Hold down a battery pack of 0.85 kg in a vehicle that drives over rough ground, taking shocks as 10 g, or about 85 N. The pack is 140 mm across the vehicle, 80 mm along it and 44 mm high. It rests on foam with its underside 2 mm above the floor, and a second foam pad on top needs a 2 mm gap. Foam blocks fill the 12 mm between each end of the pack and the vehicle's side plates, and hold it sideways. From the pack's middle, four M4 studs stand 35 mm to each side and 50.5 mm fore and aft, 8 mm high. A circuit board begins 57 mm behind, and motors hang 14.5 mm above the floor from 58.5 mm ahead. Leads leave the pack's top from 54 mm to one side. The pack is lifted out by hand for service. 300 a year.

The pack needs pressure from above and stops fore and aft, but its leads must stay free. A folded hat over the middle gives all three. It is 100 mm wide, so 20 mm of the pack shows at each end and the leads pass beside it. No lead is fixed to it.

Its legs are 82 mm apart inside, 1 mm clear of the pack at each side. The top's underside is 48 mm above the floor, which sets the pad's gap at 2 mm. Feet of 14 mm reach the studs and end 0.5 mm short of the circuit board. Their holes are 5 mm, which forgives folding errors.

In 1.5 mm DC01 an upward shock bends the top to (85 x 85/8) / (100 x 1.5²/6) = 24 MPa. A shock fore or aft pushes on one leg, at the pack's mid-height 24 mm above the floor, and bends it at its foot to (85 x 24) / (100 x 1.5²/6) = 54 MPa, even with no help from the other leg. DC01 yields at about 140 MPa or more, so the sheet is strong enough without ribs. It is laser-cut with its holes, folded four times, deburred so that no edge cuts the pack's sleeve, and zinc plated.

CAD program (FreeCAD, mm):

```python
"""Battery clamp."""

import FreeCAD as App
import Part
from FreeCAD import Vector

CLEARANCE = 50  # belly above the ground
PAN_T = 2
FLOOR = CLEARANCE + PAN_T
BATTERY_L = 80
BATTERY_H = 44
PAD_T, PAD_SQUEEZE = 3, 1  # one pad below the pack and one above
BATTERY_Z = FLOOR + PAD_T - PAD_SQUEEZE
BATTERY_TOP = BATTERY_Z + BATTERY_H
CLAMP_Z = BATTERY_TOP + PAD_T - PAD_SQUEEZE
CLAMP_W, CLAMP_T, CLAMP_R, CLAMP_PLAY, CLAMP_FOOT, CLAMP_HOLE, CLAMP_HOLE_IN = 100, 1.5, 1.5, 1, 14, 5, 6
CLAMP_HALF = BATTERY_L / 2 + CLAMP_PLAY + CLAMP_T
CLAMP_STUDS = [(a * 35, b * (CLAMP_HALF + CLAMP_FOOT - CLAMP_HOLE_IN)) for a in (-1, 1) for b in (-1, 1)]

high, leg, foot = CLAMP_Z - FLOOR, CLAMP_HALF - CLAMP_T, CLAMP_HALF + CLAMP_FOOT
top = high + CLAMP_T
half = [(leg, high), (leg, 0), (foot, 0), (foot, CLAMP_T), (CLAMP_HALF, CLAMP_T), (CLAMP_HALF, top)]
outline = half + [(-y, z) for y, z in reversed(half)]
points = [Vector(-CLAMP_W / 2, y, z) for y, z in outline]
profile = Part.Face(Part.makePolygon(points + points[:1]))
clamp = profile.extrude(Vector(CLAMP_W, 0, 0))


def bend_edges(shape, heights):
    """Edges across the clamp at the given heights, without the foot ends."""
    return [
        e for e in shape.Edges
        if abs(e.BoundBox.XLength - CLAMP_W) < 0.01
        and abs(e.CenterOfMass.y) < CLAMP_HALF + 0.01
        and any(abs(e.CenterOfMass.z - z) < 0.01 for z in heights)
    ]


# outside, then inside of the bends
clamp = clamp.makeFillet(CLAMP_R + CLAMP_T, bend_edges(clamp, (0, top)))
clamp = clamp.makeFillet(CLAMP_R, bend_edges(clamp, (CLAMP_T, high)))

holes = [Part.makeCylinder(CLAMP_HOLE / 2, CLAMP_T + 2, Vector(x, y, -1)) for x, y in CLAMP_STUDS]
clamp = clamp.cut(holes)

result = clamp
Part.show(result)
```
